Behind the side panel of a laser chiller, this adapter connects a quick coupling to a hose and holds the coupling in place. With the coupling's axis and the panel's inner face as datum, a 1/4 NPT tail comes through a 14 mm hole and reaches 8 mm in, or 10 mm if tightened further. Two M3 countersunk screws come through the 1.5 mm panel on a diagonal, 10 mm across and 10 mm up or down from the axis. The hose has a 9.5 mm bore and a 6 mm wide clamp, and begins to bend 38.5 mm behind the panel. A second adapter sits 34.5 mm to one side, and the rear wall is 22 mm from the nearer axis. Distilled water with up to 20% glycol flows through at 0.7 bar and needs a clear bore of at least 5 mm. Users plug hoses in and out by hand. Yearly need: 4,000.

Thread, hose spigot and screw ears all belong to one small wetted part, and 4,000 a year justify a mould. I choose acetal, which does not corrode in the coolant and is stiff enough to hold a taper thread.

The tightened thread loads the plastic more than the water does; 0.7 bar on the 13.6 mm mouth pushes with only 0.07 × 146 = 10 N. So the body keeps about 3 mm of wall round the thread. The thread is 12 mm deep, which leaves 2 mm beyond the tail even when it is tightened further.

Two 8 mm ears take melted-in M3 inserts in 4 mm holes. They stop the adapter from turning while the coupling is screwed in.

The spigot is 9.5 mm in diameter for 11 mm, where the clamp sits, and then has a 10.5 mm ridge. It ends 33 mm behind the panel, before the hose bends. The bore tapers from 6.7 to 6.2 mm so that its core pin draws out, and stays above the 5 mm needed.

CAD program (FreeCAD, mm):

```python
"""Port adapter. Takes a coupling's 1/4 NPT thread behind the cover"""

import math

import FreeCAD as App
import Part
from FreeCAD import Vector

PORT_SCREW = 10
PORT_HOLES = [(-PORT_SCREW, PORT_SCREW), (PORT_SCREW, -PORT_SCREW)]
NPT_D = 13.62
NPT_TAPER = 1 / 16
NPT_DEPTH = 12
ADAPTER_L = 15
HOSE_ID = 9.5
BARB_L = 18
BARB = [(HOSE_ID / 2, 0), (HOSE_ID / 2, 11), (HOSE_ID / 2 + 0.5, 12.5), (HOSE_ID / 2 - 0.25, BARB_L)]
EAR_R = 4
EAR_H = 6
ARM_W = 3
ROOT_R = 0.001  # all but sharp where arm and ear meet at z = 0


def barb(bore):
    """Spigot for 3/8 inch hose, standing on z = 0."""
    profile = [(bore / 2, 0), *BARB, (bore / 2, BARB_L), (bore / 2, 0)]
    face = Part.Face(Part.makePolygon([Vector(x, 0, z) for x, z in profile]))
    return face.revolve(Vector(0, 0, 0), Vector(0, 0, 1), 360)


def pipe_thread(start, end):
    """The cone of a 1/4 NPT thread, with the socket's mouth at z = 0."""
    return Part.makeCone((NPT_D - start * NPT_TAPER) / 2, (NPT_D - end * NPT_TAPER) / 2, end - start,
                         Vector(0, 0, start))


def ear_outline(reach, z, inset):
    """Arm along +x with a round ear at its end, drawn in by inset."""
    half = ARM_W / 2 - inset
    root_y = ARM_W / 2 + ROOT_R
    root_x = reach - math.sqrt((EAR_R + ROOT_R) ** 2 - root_y ** 2)
    to_ear = math.atan2(-root_y, reach - root_x)

    def root(angle, side):
        r = ROOT_R + inset
        return Vector(root_x + r * math.cos(angle), side * (root_y + r * math.sin(angle)), z)

    down = -math.pi / 2
    middle = (down + to_ear) / 2
    a, b = Vector(0, half, z), Vector(0, -half, z)
    tip = Vector(reach + EAR_R - inset, 0, z)
    return Part.Wire([
        Part.LineSegment(a, root(down, 1)).toShape(),
        Part.Arc(root(down, 1), root(middle, 1), root(to_ear, 1)).toShape(),
        Part.Arc(root(to_ear, 1), tip, root(to_ear, -1)).toShape(),
        Part.Arc(root(to_ear, -1), root(middle, -1), root(down, -1)).toShape(),
        Part.LineSegment(root(down, -1), b).toShape(),
        Part.LineSegment(b, a).toShape(),
    ])


ears = [(x, -y) for x, y in PORT_HOLES]
part = Part.makeCone(9.8, 9.5, ADAPTER_L)

# Ears with 1 degree of draft
arms = []
for x, y in ears:
    reach = math.hypot(x, y)
    arm = Part.makeLoft([
        ear_outline(reach, 0, 0),
        ear_outline(reach, EAR_H, EAR_H * math.tan(math.radians(1))),
    ], True, True)
    arms.append(arm.rotated(Vector(0, 0, 0), Vector(0, 0, 1), math.degrees(math.atan2(y, x))))

spigot = barb(5).translated(Vector(0, 0, ADAPTER_L))
part = part.multiFuse(arms + [spigot]).removeSplitter()

part = part.cut(pipe_thread(0, NPT_DEPTH))
part = part.cut(Part.makeCone(3.5, 3.1, ADAPTER_L + BARB_L))
for x, y in ears:
    part = part.cut(Part.makeCylinder(4 / 2, 2 * 7, Vector(x, y, -7)))

result = part.removeSplitter()
Part.show(result)
```
